- Covers the air-pressure sensor by which a toy quadcopter holds its height. Gusts from the rotors must not reach the sensor, but slow changes of pressure must.
- The sensor is under 3 mm square and about 1 mm high, soldered on a flat circuit board. Its port faces up and must not be sealed.
- Datum: the board's top face. A roof lies 5 mm above it.
- Flight shakes it; the cover must stay put without a part of its own to hold it.
- 200,000 a year, for a cheap toy.

Open-cell foam does what is asked: air seeps through it, so the sensor follows the height, while a gust is slowed and evened out. Closed-cell foam would seal the port.

The pad is a 5 mm square with 1 mm corners. That leaves at least 1 mm round the sensor, where two dabs of glue hold it to the board clear of the port. It is 3 mm thick, so about 2 mm of foam remains over the sensor and another 2 mm is free under the roof. A flat pad with no pocket can be cut from sheet on a steel-rule die, and the foam simply gives way over the sensor.

The model, in FreeCAD:

```python
"""Barometer pad."""

import FreeCAD as App
import Part
from FreeCAD import Vector

BARO_PAD_W = 5
BARO_PAD_T = 3

pad = Part.makeBox(
    BARO_PAD_W, BARO_PAD_W, BARO_PAD_T, Vector(-BARO_PAD_W / 2, -BARO_PAD_W / 2, 0)
)
corners = [e for e in pad.Edges if abs(e.CenterOfMass.z - BARO_PAD_T / 2) < 1e-6]
pad = pad.makeFillet(1, corners)

result = pad
Part.show(result)
```
